A control cabinet has a door on each of its two long sides, and the two openings mirror each other. Design the door panel.

From the opening's lower corner on the latch side:
- The opening is 631 mm wide and 809 mm high. Its top edge is level from the hinge side to 366 mm, then falls at 20° toward the latch side.
- The latch is centred 61 mm across and 341 mm up. Its body, 24 × 93 mm, passes through the panel under a 32 × 118 mm cover. Two M4 screws hold it, 52 mm above and below centre.
- Weld-on hinges sit inside at 120 and 680 mm up. Two upright stiffeners are welded inside as well.
- The outer face lies flush with the cabinet, and a foam seal presses on the inner edge.

300 panels a year, for dry halls. One person must be able to handle the door.

Hinges, stiffeners and seal all sit on the inside, so the panel itself can stay flat. That settles most of it: with no folded edge, the same piece turned over fits the opposite side of the cabinet, and one part covers all 300.

It is 1.5 mm DC01, 625 × 803 mm, which leaves 3 mm of gap all round. The sloped corner follows the opening. All corners have a 3 mm radius. The weight is about 0.478 m² × 1.5 mm × 7.85 = 5.6 kg, easy for one person to lift.

The latch window is 25 × 94 mm, half a millimetre clear of the body on each side, and the cover hides its edge. Its corners have a 1 mm radius, which clears the body's square corners by 0.3 mm. A 2 mm radius would reach 0.1 mm into them, and the latch wouldn't go in. Two 4.5 mm holes pass the M4 screws.

A laser cuts everything in one setting. Hinges and stiffeners are welded on before coating. The flat sheet is limp by itself and relies on those stiffeners.

CAD program (build123d, mm):

```python
"""Door. z is up; the opening's lower corner on the latch side lies at x = 79, z = 240, and y = 0 is the middle of the sheet."""

import math
from build123d import *

CLEAR = {3: 3.4, 4: 4.5, 5: 5.5, 6: 6.6, 8: 9, 10: 11, 12: 13.5, 16: 17.5}
SHEET = 1.5
SLOPE = 20
DOOR_X0 = 82
DOOR_X1 = 707
DOOR_LOW = 243
DOOR_TOP = 1046
DOOR_KNEE = 446
LATCH_X = 140
LATCH_Z = 581


def tan(degrees):
    return math.tan(math.radians(degrees))


UP = (Align.CENTER, Align.CENTER, Align.MIN)


def holes(places, d, z0, z1, frame=Location(), mode=Mode.SUBTRACT):
    """Holes along z in the piece that is being built."""
    with Locations(*[frame * Pos(Vector(p).X, Vector(p).Y, min(z0, z1)) for p in places]):
        Cylinder(d / 2, abs(z1 - z0), align=UP, mode=mode)


SIDE = Plane.XZ.location                                                        # (x, z), and toward -y
LATCH_SCREWS = 52


def door_outline(grow=0):
    with BuildSketch(Plane.XZ) as outline:
        knee = DOOR_KNEE - grow * tan(SLOPE / 2)
        Polygon((DOOR_X0 - grow, DOOR_LOW - grow), (DOOR_X1 + grow, DOOR_LOW - grow), (DOOR_X1 + grow, DOOR_TOP + grow), (knee, DOOR_TOP + grow),
                (DOOR_X0 - grow, DOOR_TOP + grow - (knee - DOOR_X0 + grow) * tan(SLOPE)), align=None)
        fillet(outline.vertices(), max(3, 3 + grow))
    return outline.sketch


with BuildPart() as door:
    extrude(door_outline(), SHEET / 2, both=True)
    with BuildSketch(Plane.XZ):
        with Locations((LATCH_X, LATCH_Z)):
            RectangleRounded(25, 94, 1)      # clears the latch body's square corners
    extrude(amount=2, both=True, mode=Mode.SUBTRACT)
    holes([(LATCH_X, LATCH_Z + side * LATCH_SCREWS) for side in (-1, 1)], CLEAR[4], -2, 2, SIDE)

result = door.part
```
